A manipulator's forearm must come apart ahead of its main tube and go back together in the same alignment; the same plate is to serve both halves of the joint, so 50 are needed a year. Taking heights from the tube's axis, one half carries the 114.3 mm tube and, 106 mm above it, a sloping 48.3 mm pipe, while the other carries a bar 50 mm wide that stands from 72 mm below to 18 mm above; the tool swings past underneath, so nothing may hang lower than 72 mm. The joint takes 1.7 kN m of downward bending and 1 kN m of twist, in heat and dust.

Both halves weld to plates of one symmetrical shape, which saves a second part. It is a 374 mm disc centred 25 mm below the tube's axis and cut off straight at the 72 mm limit, so it covers the ends of the tube, the pipe and the bar.

Bending pulls the joint open at the top. Two bolts sit 94 mm above the axis and two 40 mm below it, spread 210 and 280 mm apart. Tilting about the lower edge, each upper M20 bolt sees about 5 kN, which is little for its size. Two 10 mm dowels, 180 mm apart, take the twist and restore the alignment.

The plate is S355, laser-cut from 22 mm and 20 mm thick when finished. Welding pulls it out of flat, so the joint face is milled and the bolt holes are made afterwards. The dowel holes are reamed through both plates together, with the two halves bolted up in line. Only the outer face has its edge broken.

The part in FreeCAD (millimetres):

```python
"""Forearm flange. Y is height, with the tube's axis at Y = 239; the joint face is at Z = 20."""

import math

import FreeCAD as App
import Part
from FreeCAD import Vector

CLEAR = {3: 3.4, 4: 4.5, 5: 5.5, 6: 6.6, 8: 9, 10: 11, 12: 13.5, 16: 17.5, 20: 22, 24: 26}
EDGE_BREAK = 0.4  # chamfer on the outlines of plates that a hand meets
Z = Vector(0, 0, 1)
PLATE = 20
DOWEL_D = 10
FLANGE_Z = 214
FLANGE_D = 374
FLANGE_LOW = 167
FLANGE_BOLTS = [(-105, 333), (105, 333), (-140, 199), (140, 199)]
FLANGE_DOWELS = [(-90, 190), (90, 190)]


def drill(shape, places, along, d, depth):
    """Holes from these places."""
    return shape.cut([Part.makeCylinder(d / 2, depth, Vector(*p), along) for p in places])


def break_edges(shape, z, size=EDGE_BREAK):
    """Chamfers the outline of a plate's face at this height."""
    return shape.makeChamfer(size, [e for e in shape.Edges if abs(e.CenterOfMass.z - z) < 1e-4])


half = math.sqrt((FLANGE_D / 2) ** 2 - (FLANGE_Z - FLANGE_LOW) ** 2)
right = Vector(half, FLANGE_LOW, 0)
top = Vector(0, FLANGE_Z + FLANGE_D / 2, 0)
left = Vector(-half, FLANGE_LOW, 0)
outline = Part.Wire([
    Part.Arc(right, top, left).toShape(),
    Part.LineSegment(left, right).toShape(),
])

piece = Part.Face(outline).extrude(Z * PLATE)
piece = break_edges(piece, 0)
piece = drill(piece, [(*p, 0) for p in FLANGE_BOLTS], Z, CLEAR[20], PLATE)
piece = drill(piece, [(*p, 0) for p in FLANGE_DOWELS], Z, DOWEL_D, PLATE)

result = piece
Part.show(result)
```
